Needed: a cover for the side opening in a welding robot's elbow, behind which lie a motor, a belt and plugs. 300 a year. Datum: middle of the seat, u along, v across.

- The seat is flat, 213 × 117 mm, with M4 threads at (±92, ±46) and (−6, ±49).
- The robot's cable enters through an M25 × 1.5 gland at (74, 0).
- A cable bracket is held by two M5 screws at (12, −9) and (32, −9).
- Two 18 mm stop pins stand out of the housing at (−34, 51) and (24, −51). They are in place before the cover goes on, and must not load it. Their 34 mm buffers are pushed on afterwards and start 8 mm above the seat.
- Spatter and dust outside. A fitter takes the cover off to change cables.

The cover is flat, so it is laser cut from 5052 sheet, 212 × 116 mm with 16 mm corner radii. The light alloy suits a part that rides on the arm.

Thickness comes from the threads and the buffers. At 6 mm the gland has four turns of its 1.5 mm pitch and the bracket's M5 screws have seven, with no nuts to drop inside. The buffers still start 2 mm above it.

The pins pass through 19 mm cut-outs, 0.5 mm clear all round, so a blow on a pin goes into the housing and not into the cover. At v 51 these circles run out through the long edges and become open notches. For service the buffers come off first, then six screws.

The sheet is tumbled, tapped and painted. Liquid gasket under it closes the joint to dust, as the narrow rim has no room for a groove.

The part in build123d (millimetres):

```python
"""Elbow cover."""

import math
from collections import namedtuple
from build123d import *

X, Y, Z = Vector(1, 0, 0), Vector(0, 1, 0), Vector(0, 0, 1)
Holes = namedtuple("Holes", "at out d depth kind sink fine", defaults=("drill", None, None))  # kind: drill, blind, ream, tap, tap through; sink: counterbore (d, depth); fine: a fine thread's pitch
Strip = namedtuple("Strip", "plane path width thick radius edges", defaults=((),))  # bent sheet, left of the path; edges, leg by leg: (along, low, high)
PITCH = {3: 0.5, 4: 0.7, 5: 0.8, 6: 1, 8: 1.25, 10: 1.5, 12: 1.75, 25: 1.5, 50: 3, 56: 2}


def frame(at, out, across=None):
    """The plane through a point that looks along out."""
    return Plane(at, x_dir=across or (Y if abs(Vector(out).X) > 0.9 else X), z_dir=out)


def spots(plane, points, z=0):
    return [plane.from_local_coords((u, v, z)) for u, v in points]


def grid(u, v):
    return [(a * u / 2, b * v / 2) for a in (-1, 1) for b in (-1, 1)]


def thread_pitch(holes):
    return holes.fine or PITCH[holes.d]


ELBOW_OFFSET = 20
CLEAR = {3: 3.4, 4: 4.5, 5: 5.5, 6: 6.6, 8: 9, 10: 11}
Stop = namedtuple("Stop", "d seated free sleeve")  # sleeve: d, length
ELBOW_PIN = Stop(18, 32, 50, (34, 42))
HATCH = frame((-85, -202, ELBOW_OFFSET), -X)  # side opening
HATCH_SIZE, HATCH_THICK = (212, 116), 6
HATCH_SCREWS = grid(184, 92) + [(-6, -49), (-6, 49)]
HATCH_TAPS = Holes(spots(HATCH, HATCH_SCREWS), -X, 4, 10, "tap")
ELBOW_STOP_SPOTS = [(-34, 51), (24, -51)]
GLAND_SPOT, GLAND_THREAD = (74, 0), 25
HATCH_OUTSIDE = HATCH.origin.X - HATCH_THICK
ELBOW_BRACKET = Strip(frame((0, 0, ELBOW_OFFSET + 9), Z), [(HATCH_OUTSIDE, -200), (HATCH_OUTSIDE, -150), (-208.5, -150), (-208.5, -62)], 42, 5, 5)
ELBOW_BRACKET_TAPS = Holes([(HATCH_OUTSIDE, y, ELBOW_BRACKET.plane.origin.Z) for y in (-190, -170)], -X, 5, HATCH_THICK, "tap through")


def outline(points):
    """A closed sketch through (x, y) or (x, y, corner radius)."""
    with BuildSketch() as sketch:
        with BuildLine():
            Polyline([p[:2] for p in points], close=True)
        make_face()
        for x, y, radius in (p for p in points if len(p) > 2):
            fillet(sketch.vertices().sort_by_distance((x, y, 0))[0], radius)
    face = sketch.face()
    return face if face.normal_at().Z > 0 else -face


def turned(profile, plane=Plane.XY):
    """The profile (r, z) revolved about the plane's z axis."""
    with BuildPart() as part:
        revolve(Plane(plane.origin, x_dir=plane.x_dir, z_dir=-plane.y_dir) * outline(profile), Axis(plane.origin, plane.z_dir))
    return part.part


def slab(plane, size, radius, height, taper=0):
    with BuildPart() as part:
        with BuildSketch(plane):
            if 2 * radius == min(size):
                SlotOverall(max(size), min(size), rotation=90 * (size[1] > size[0]))
            else:
                RectangleRounded(*size, radius) if radius else Rectangle(*size)
        extrude(amount=height, taper=taper)
    return part.part


def hole_profile(h):
    top = [(0, 0), (h.sink[0] / 2, 0), (h.sink[0] / 2, -h.sink[1]), (h.d / 2, -h.sink[1])] if h.sink else [(0, 0), (h.d / 2, 0)]
    if h.kind == "ream" and h.d > 13:  # the drill's point stays under the reamed length
        return top + [(h.d / 2, -h.depth), (h.d / 2 - 0.25, -h.depth), (h.d / 2 - 0.25, -h.depth - 0.6), (0, -h.depth - 0.6 - (h.d / 2 - 0.25) * math.tan(math.radians(20)))]
    if h.kind == "blind":
        return top + [(h.d / 2, -h.depth - 0.6), (0, -h.depth - 0.6 - h.d / 2 * math.tan(math.radians(20)))]
    if h.kind != "tap":
        return top + [(h.d / 2, -h.depth), (0, -h.depth)]
    core, floor = round(h.d - thread_pitch(h) + 0.01, 1) / 2, h.depth + 3 * thread_pitch(h)
    return top + [(h.d / 2, -h.depth), (core, -h.depth), (core, -floor), (0, -floor - core * math.tan(math.radians(20)))]


def drill(*patterns):
    add([turned(hole_profile(h), Plane(p, z_dir=h.out)) for h in patterns for p in h.at], mode=Mode.SUBTRACT)


def through(taps, thick, plane=Plane.XY):
    """The clearance holes, in the plane's coordinates, of a piece that lies on these threads."""
    out = plane.to_local_coords(plane.origin + taps.out)
    return Holes([plane.to_local_coords(Vector(p)) + out * thick for p in taps.at], out, CLEAR[taps.d], thick)


HATCH_THREADS = [Holes([(*GLAND_SPOT, HATCH_THICK)], Z, GLAND_THREAD, HATCH_THICK, "tap through"), ELBOW_BRACKET_TAPS._replace(at=[HATCH.to_local_coords(Vector(p)) for p in ELBOW_BRACKET_TAPS.at], out=Z)]

with BuildPart() as cover:
    add(slab(Plane.XY, HATCH_SIZE, 16, HATCH_THICK))
    drill(through(HATCH_TAPS, HATCH_THICK, HATCH), Holes(spots(Plane.XY, ELBOW_STOP_SPOTS, HATCH_THICK), Z, ELBOW_PIN.d + 1, HATCH_THICK), *HATCH_THREADS)

result = cover.part
```
